The shaft of this drone motor keeps the rotating bell on its bearings and centres the rotor. Measure from the bell's top face.

Going down, the bell's 14.96 mm bore ends at 25.5 mm. A 15 mm bearing ring follows to 34.5 mm, then a loose 14 mm spacer, then a second 9 mm ring that ends at 57.5 mm. An M6 screw with a large washer comes from below and must clamp rings and spacer together. Going up, the rotor's lowest plate is 4 mm thick, with a 20.1 mm centring hole.

The shaft carries 314 N of upward pull. Magnets and rotor are both fixed to the bell, so drive torque bypasses it. It must not rust in spray. Make 8,000 a year.

Lift tries to draw the bell off upward, so the shaft needs a shoulder above it. I give it a 20 mm head, 3.5 mm high. The head holds the bell down and also centres the rotor, staying 0.5 mm below the top of its 4 mm plate.

The stem is 15.01 mm across, a light press in the bearings and a firmer one in the bell. It ends 57 mm down, half a millimetre inside the lower ring. The washer therefore bears on the ring and not on the shaft, and the screw clamps the whole stack.

An M6 thread 14 mm deep takes the screw. The lift adds only 314 / 20 = 16 MPa to it. All surfaces are round and on one axis, so the shaft is turned from bar. Stainless 303 cuts freely and, passivated, stands the damp.

CAD program (build123d, mm):

```python
"""Motor shaft. z points up, and the bell's top face is at z = 105. The shaft's head is the rotor's pilot; its foot ends inside the lower bearing, so that its screw clamps both inner rings and their spacer."""

import math
from build123d import *

def cos(degrees):
    return math.cos(math.radians(degrees))


def tan(degrees):
    return math.tan(math.radians(degrees))


Z = Vector(0, 0, 1)
CUT = Mode.SUBTRACT
HUB_Z = 44
SHAFT_D = 15
SPIGOT_H = 1.5
WAVE_H = 2
BEARING_PRESS = 0.01
BEARING_Z = HUB_Z + SPIGOT_H + WAVE_H
SHAFT_Z = BEARING_Z + 0.5
ROTOR_Z = 105
PILOT_D = 20
PILOT_H = 3.5
METRIC = {3: (0.5, 5.5, 2.5, 5.5, 2.4, 4), 4: (0.7, 7, 3, 7, 3.2, 5), 5: (0.8, 8.5, 4, 8, 4.7, 6.2), 6: (1, 10, 5, 10, 5.2, 7),
          8: (1.25, 13, 6, 13, 6.8, 9.2)}


def outline(corners, radius=0, inset=0, plane=Plane.XY):
    """A sketch through corners (x, y) or (x, y, radius), rounded, with each side moved inward by inset."""
    points = [Vector(p[0], p[1]) for p in corners]
    hand = math.copysign(1, sum(a.cross(b).Z for a, b in zip(points, points[1:] + points[:1])))
    turns = []
    for k, (corner, point) in enumerate(zip(corners, points)):
        before, after = (point - points[k - 1]).normalized(), (points[(k + 1) % len(points)] - point).normalized()
        point += Z.cross(before + after) * (hand * inset / (1 + before.dot(after)))
        r = corner[2] if len(corner) > 2 else radius
        if r:
            r = max(r - inset * hand * math.copysign(1, before.cross(after).Z), 0.3)
            half = before.get_angle(after) / 2
            turns.append((point - before * r * tan(half), point + (after - before).normalized() * (r / cos(half) - r), point + after * r * tan(half)))
        else:
            turns.append((point,))
    edges = []
    for last, turn in zip(turns[-1:] + turns, turns):
        edges.append(Edge.make_line(last[-1], turn[0]))
        if len(turn) == 3:
            edges.append(Edge.make_three_point_arc(*turn))
    return plane * Face(Wire(edges))


def turned(profile, mode=Mode.ADD):
    """Revolves corners (radius, z) about z."""
    revolve(outline(profile, plane=Plane.XZ), Axis.Z, mode=mode)


def hole(at, along, d, depth, **more):
    """A drilled hole, as drill() takes it."""
    return {"at": tuple(at), "along": tuple(along), "d": d, "depth": depth, **more}


def tapped(at, along, thread, length):
    pitch = METRIC[thread][0]
    return hole(at, along, round(thread - pitch, 1), length + 2 * pitch, tap=thread, tap_depth=length)


def drill(holes):
    """Cuts drilled, reamed and tapped holes, each with its drill's point."""
    cutters = []
    for h in holes:
        r = h.get("ream", h["d"]) / 2
        thread = [(h["tap"] / 2, 0), (h["tap"] / 2, h["tap_depth"]), (r, h["tap_depth"])] if "tap" in h else [(r, 0)]
        section = outline([(0, 0), *thread, (r, h["depth"]), (0, h["depth"] + r / tan(59))], plane=Plane.XZ)
        cutters.append(Plane(h["at"], z_dir=h["along"]) * Solid.revolve(section, 360, Axis.Z))
    add(cutters, mode=CUT)


SHAFT_THREAD = tapped((0, 0, SHAFT_Z), Z, 6, 14)

r, top = (SHAFT_D + BEARING_PRESS) / 2, ROTOR_Z + PILOT_H
with BuildPart() as shaft:
    turned([(0, SHAFT_Z), (r - 0.5, SHAFT_Z), (r, SHAFT_Z + 1), (r, ROTOR_Z), (PILOT_D / 2, ROTOR_Z), (PILOT_D / 2, top), (0, top)])
    drill([SHAFT_THREAD])

result = shaft.part
```
